- Closed elbow that leads paint hoses round each bend of a robot's wrist and keeps them out of the gear grease.
- Datum: the point where two gear axes meet. The hoses' path turns 60° there.
- On each axis a hardened gear begins 13.7 mm from the datum. Its ground bore is 46 mm in diameter and 24.5 mm from the datum at its end, with a ring seal at 20 to 22 mm.
- Both gears turn round the elbow, at up to about 130 rpm.
- Clear way for the hoses: 40 mm. They slide and pull against the inside of the bend.
- Two per robot, 600 a year.

The gears turn and the hoses pull sideways, so each leg has to be a bearing as well as a pipe. If the seals alone held the elbow, that pull would squash them on one side. Phosphor bronze runs well on hardened steel, and a sand casting round one core gives the bent passage.

Each leg is milled to 45.9 mm, 0.1 mm under the gear's bore, and reaches 24 mm from the datum, through the seal. That leaves a wall of 2.95 mm round the 40 mm way, except on the inside of the bend. Between the legs the body grows to 52 mm, with shoulders at 13.3 mm. They stand 0.4 mm off the gear faces and keep the elbow from wandering.

Two straight bores would meet in a sharp edge just where the hoses rub. That inside corner is blended to a 12 mm radius and polished. The blend leaves only 1.6 mm of wall there, the thinnest place in the part, so the legs are milled true to the passage and this wall is measured after polishing. The mouths are chamfered, outside for the seals and inside for the hoses.

The model, in build123d:

```python
"""Hose bend. A closed elbow between two bevel gears; each leg runs in a gear's bore and in its X-ring."""

import math
from build123d import *

def up(z):
    return Pos(0, 0, z)


def down(z):
    return Pos(0, 0, z) * Rot(180, 0, 0)


WRIST_ANGLE = 60
Y = Vector(0, 1, 0)
Z = Vector(0, 0, 1)
BASE = Location()
BEND = down(0) * Rot(0, WRIST_ANGLE, 0)  # from the elbow's first leg, along z, to its second
LEAD_IN = 0.6  # chamfer at each leg's mouth, outside and inside
WRIST_BORE = 40
BEND_D, BEND_SHOULDER, BEND_LEG, BEND_JOURNAL, BEND_BLEND = 52, 13.3, 24, 45.9, 12  # the hoses slide over the blend on the inside of the bend


def rod(d, z0, z1, at=BASE):
    return at * Solid.make_cylinder(d / 2, z1 - z0, Plane.XY.offset(z0))


def cut(*solids):
    add(list(solids), mode=Mode.SUBTRACT)


def spun(points):
    """The solid that a closed (radius, z) profile sweeps about z."""
    return Solid.revolve(Face(Wire.make_polygon([(r, 0, z) for r, z in points])), 360, Axis.Z)


def lead_ins(mouths):
    """Chamfers the mouths of bores, each a diameter and a place with z pointing out."""
    for d, at in mouths:
        cut(at * spun([(0, 0), (d / 2 + LEAD_IN, 0), (d / 2 - LEAD_IN, -2 * LEAD_IN), (0, -2 * LEAD_IN)]))


def knee(radius, legs, bend):
    """Two round legs, along z and along the z of bend, that meet in a ball at the origin."""
    way = Plane(bend).z_dir
    mitre = Plane((0, 0, 0), z_dir=Z - way)
    wedge = Solid.revolve(Face(Wire([Edge.make_three_point_arc((0, -radius), (-radius, 0), (0, radius)), Edge.make_line((0, radius), (0, -radius))])),
                          180 - Z.get_angle(way), Axis((0, 0, 0), -Y))
    with BuildPart() as joint:
        add(rod(2 * radius, 0, legs[0]).split(mitre, Keep.TOP))
        add(rod(2 * radius, 0, legs[1], bend).split(mitre, Keep.BOTTOM))
        add(wedge)
    return joint.part


MITRE = Rot(0, -WRIST_ANGLE / 2, 0)  # the plane in which a bend's legs meet, with x toward the inside of the bend
MITRE_WAY = (WRIST_BORE / 2 / math.cos(math.radians(WRIST_ANGLE / 2)) - 0.03, WRIST_BORE / 2 - 0.1)  # half axes of the blend, which runs out just inside the hose way


def blend_shift(z):
    """How far the hose way's section is moved toward the inside of the bend, that far from the mitre."""
    return BEND_BLEND / math.cos(math.radians(WRIST_ANGLE / 2)) - math.sqrt(BEND_BLEND ** 2 - z ** 2)


def blend_levels(count):
    reach = BEND_BLEND * math.sin(math.radians(WRIST_ANGLE / 2))
    return [reach * (1 - 2 * k / (count - 1)) for k in range(count)]


track, (long, short) = BEND_JOURNAL / 2, MITRE_WAY
with BuildPart() as bend:
    add(knee(BEND_D / 2, (BEND_LEG, BEND_LEG), BEND))
    for leg in (BASE, BEND):
        split(bisect_by=Plane(leg * up(BEND_SHOULDER)), keep=Keep.BOTTOM)
    add(knee(track, (BEND_LEG, BEND_LEG), BEND))
    cut(knee(WRIST_BORE / 2, (BEND_LEG, BEND_LEG), BEND))
    for z in blend_levels(7):
        with BuildSketch(Plane(MITRE * Pos(blend_shift(z), 0, z))):
            Ellipse(long, short)
            Rectangle(long, 2 * short, align=(Align.MIN, Align.CENTER), mode=Mode.INTERSECT)
    loft(mode=Mode.SUBTRACT)
    for leg in (BASE, BEND):
        cut(leg * spun([(track - LEAD_IN, BEND_LEG), (track + LEAD_IN, BEND_LEG), (track + LEAD_IN, BEND_LEG - 2 * LEAD_IN)]))
        lead_ins([(WRIST_BORE, leg * up(BEND_LEG))])

result = bend.part
```
